- Closes most of the gap under a pool robot behind its dirt intake, so that water is drawn from ahead and the sides.
- Datum: centre line at the belly's underside, y rearward, mm. The pool floor is 14 below.
- Belly: 3 thick and flat over 250 across at this place. It has six 5 mm holes at y 121, x ±22, ±66 and ±110. Inside, the floor of the filter basket lies 4.5 above the belly's inner face.
- The intake is 176 wide and ends at y 104.
- The robot drives both ways at 0.19 m/s with only 3.5 N of weight under water, so the part must yield to gravel and to drain covers 5 mm high.
- It is changed from below when worn.
- Chlorinated water and sun. 20,000 a year.

With 3.5 N of weight on the tracks, anything stiff here would lift the robot off its grip. The strip is therefore EPDM rubber, which stands chlorine and sun, with a thin lip that folds.

The base is 240 mm long, 14 wide and 2.5 thick, wider than the intake on both sides. Its front edge is bevelled at 45° so that debris slides under it. The lip stands along the rear edge, 1.2 mm thick at the root, and reaches 10 mm below the belly. That leaves 4 mm over a flat floor, so it doesn't drag. About 1 N folds 50 mm of it flat.

Six stalks pass the belly's holes. Behind the 3 mm wall each has a barb 6.4 mm across, which is pushed through from below and can be pulled out again. The stalks end 3.8 mm above the wall, which leaves 0.7 mm under the basket.

It is pressed in a two-part mould with a flat back, and the barbs strip out because the rubber gives.

The part in CadQuery (millimetres):

```python
"""Suction strip. A rubber skirt behind the intake, on barbed stalks. 1 N folds 50 mm of its lip flat, so it slips over drain covers and gravel. Its y = 0 is the row of stalks, which is y 121 in the brief."""

import math
import cadquery as cq

DRAFT = 1
WALL = 3
COVER_WALL = 2.5
STRIP_W = 240
STRIP_L = 14
STRIP_H = 10
STRIP_LIP = 1.2
STRIP_STALKS = (-110, -66, -22, 22, 66, 110)
PLUG_HOLE = 5


def slope(degrees):
    return math.tan(math.radians(degrees))


# The base, with its front edge sloped at 45 degrees
side = COVER_WALL * slope(DRAFT)
front = COVER_WALL * slope(45)
strip = (
    cq.Workplane("XY")
    .rect(STRIP_W, STRIP_L)
    .workplane(offset=-COVER_WALL)
    .center(0, (front - side) / 2)
    .rect(STRIP_W - 2 * side, STRIP_L - front - side)
    .loft(ruled=True)
)

# The lip
lip_h = STRIP_H - COVER_WALL
lip = (
    cq.Workplane("XY", origin=(0, STRIP_L / 2 - STRIP_LIP, -COVER_WALL))
    .rect(STRIP_W - 6, STRIP_LIP)
    .workplane(offset=-lip_h)
    .rect(STRIP_W - 6 - 2 * lip_h * slope(20), STRIP_LIP - 2 * lip_h * slope(DRAFT))
    .loft(ruled=True)
)
strip = strip.union(lip)

# The barbed stalks
neck = PLUG_HOLE / 2
stalk = (
    cq.Workplane("XZ")
    .polyline([(0, 0), (neck, 0), (neck, WALL), (neck + 0.7, WALL), (neck + 0.7, WALL + 0.8), (1.6, WALL + 3.8), (0, WALL + 3.8)])
    .close()
    .revolve(360, (0, 0, 0), (0, 1, 0))
)
for x in STRIP_STALKS:
    strip = strip.union(stalk.translate((x, 0, 0)))

result = strip
```
